A field robot's instrument rack has 40 mm square upright posts with 8 mm slots in their faces, and short rails must join them lengthwise. Four rails fit between posts that stand 335 mm apart, face to face. Two more start at a post's face and lie over a shorter post, ending flush with its far side, 335 mm away. These two carry a keyboard shelf on which a user rests 150 N. One of the others holds a small computer that laboratories shift about. A 300 N push at the rack's top must not fold it. It works outdoors, and 600 rails are needed a year.

The same length serves all six places, so there is one part and one saw stop: 335 mm.

I use the posts' own section, 40 × 40 mm slotted profile in 6063-T6, because its faces then lie flush with theirs and standard corner brackets fit. A slot on every side lets a bracket, shelf ledge or computer plate go anywhere along the rail, with nuts and a hex key. Plain tube would be lighter but would need a new hole for every move.

Over 335 mm, half of 150 N is a small load; the brackets, and not the rail, decide how the rack resists a push. The ends are sawn square so that they butt against the posts. There is no drilling, and the rail is anodised.

CAD program (CadQuery, mm):

```python
"""Side rail."""

import cadquery as cq

PROFILE, SLOT, LIP, SLOT_DEPTH, SLOT_ROOM = 40, 8.2, 4.5, 12.2, 20.5
RACK_L = 750
SIDE_RAIL_L = RACK_L / 2 - PROFILE


def t_slot(length):
    """The slot 8 groove, in a face that lies on y = PROFILE / 2 and looks to +y."""
    half = [(SLOT / 2, 0), (SLOT / 2, -LIP), (SLOT_ROOM / 2, -LIP), (SLOT_ROOM / 2, -8.2), (SLOT_ROOM / 2 - 4, -SLOT_DEPTH)]
    return (
        cq.Workplane("XY", origin=(0, PROFILE / 2, 0))
        .polyline(half + [(-x, y) for x, y in reversed(half)])
        .close()
        .extrude(length)
    )


length = SIDE_RAIL_L

bar = (
    cq.Workplane("XY")
    .box(PROFILE, PROFILE, length, centered=(True, True, False))
    .edges("|Z")
    .fillet(4)
)

slot = t_slot(length)
for turn in range(0, 360, 90):
    bar = bar.cut(slot.rotate((0, 0, 0), (0, 0, 1), turn))

core = cq.Workplane("XY").circle(3.4).extrude(length)  # core for M8
corners = (
    cq.Workplane("XY")
    .rarray(30, 30, 2, 2)
    .rect(6, 6)
    .extrude(length)
    .edges("|Z")
    .fillet(2)
)

result = bar.cut(core).cut(corners)
```
